- Keeps cardboard dust and splashed oil out of a robot joint, between its cast housing and its plastic cover.
- The housing's rim is a flat land, 14 mm wide. It lies on a plane tilted 9° from square to the joint's axis, and rises toward the nose.
- Seen along that axis, the rim's outer edge is a half circle of radius 100 behind. In front, two flanks of radius 109 run into a nose of radius 70 whose tip lies 108 mm from the axis.
- Four M4 screws pass through, at ±50° from the nose on radius 95 and at ±130° on radius 93.
- The cover's edge is 3 mm wide and flush with the rim's outer edge. The cover is made for a gap of 1.2 mm.
- The joint gets warm. The cover comes off for service and goes back on.
- 400 a year.

Both faces are flat, so a flat gasket will do, though the joint is oval and tilted. It is cut from 1.5 mm NBR sheet, which withstands oil and warmth. Pressed to the 1.2 mm gap it gives up a fifth of its thickness. That takes up small errors in a moulded cover without asking much of four M4 screws.

The tilt matters for the outline. The shape is given as seen along the axis, so in its own plane the gasket must be longer by 1 / cos 9°, or 1.2 %. Without that its nose would fall more than 1 mm short.

I cover the whole land rather than only the 3 mm under the cover's edge. The screws then pass through the gasket and hold it in place, and a strip 13.7 mm wide doesn't stretch or curl while it is fitted. Its outer edge stands back by 0.3 mm, which leaves the squeezed rubber a little room. The holes are 5 mm, so the M4 screws don't drag the rubber.

The part in FreeCAD (millimetres):

```python
"""Large cover gasket. It lies flat on z = 0, its nose toward +x; the joint's axis passes through the origin, 9 degrees off z."""

import math
import FreeCAD as App
import Part
from FreeCAD import Vector

SLANT = 9  # of the seam between a housing and its cover
GASKET_SHEET = 1.5
D = 200
NOSE = 108
RIM = 14
COVER_M = 4
COVER_ANGLES = (50, 130, 230, 310)
STRETCH = 1 / math.cos(math.radians(SLANT))


def polar(r, angle, z=0):
    return Vector(r * math.cos(math.radians(angle)), r * math.sin(math.radians(angle)), z)


def egg_arcs():
    """The oval of a cover: round at the back, drawn out toward the neck, where the cables pass. Radii of its nose and flanks, and where the nose's centre lies."""
    r, nose = D / 2, 0.35 * D
    centre = NOSE - nose
    return nose, (centre**2 + r**2 - nose**2) / (2 * (r - nose)), centre


def girth(angle):
    """Radius of the oval at an angle from the neck."""
    nose, flank, centre = egg_arcs()
    ray, r = polar(1, angle), D / 2
    if ray.x <= 0:
        return r

    def reach(along, offset, radius):
        return along + math.sqrt(max(along**2 - offset**2 + radius**2, 0))

    on_flank = reach(abs(ray.y) * (r - flank), flank - r, flank)
    on_nose = on_flank * ray.x > centre * flank / (flank - nose)
    return reach(ray.x * centre, centre, nose) if on_nose else on_flank


def on_seam(inset, angle):
    """Point inside the oval, stretched along x onto the slanted seam."""
    p = polar(girth(angle) - inset, angle)
    return Vector(p.x * STRETCH, p.y, 0)


def oval(inset):
    """Sheet bounded by twelve arcs."""
    points = [on_seam(inset, a) for a in range(180, 540, 15)]
    arcs = [Part.Arc(points[k], points[k + 1], points[(k + 2) % 24]).toShape() for k in range(0, 24, 2)]
    return Part.Face(Part.Wire(arcs)).extrude(Vector(0, 0, GASKET_SHEET))


cover_screws = [on_seam(RIM / 2, a) for a in COVER_ANGLES]
holes = [Part.makeCylinder((COVER_M + 1) / 2, GASKET_SHEET, p) for p in cover_screws]

result = oval(0.3).cut([oval(RIM)] + holes)
Part.show(result)
```
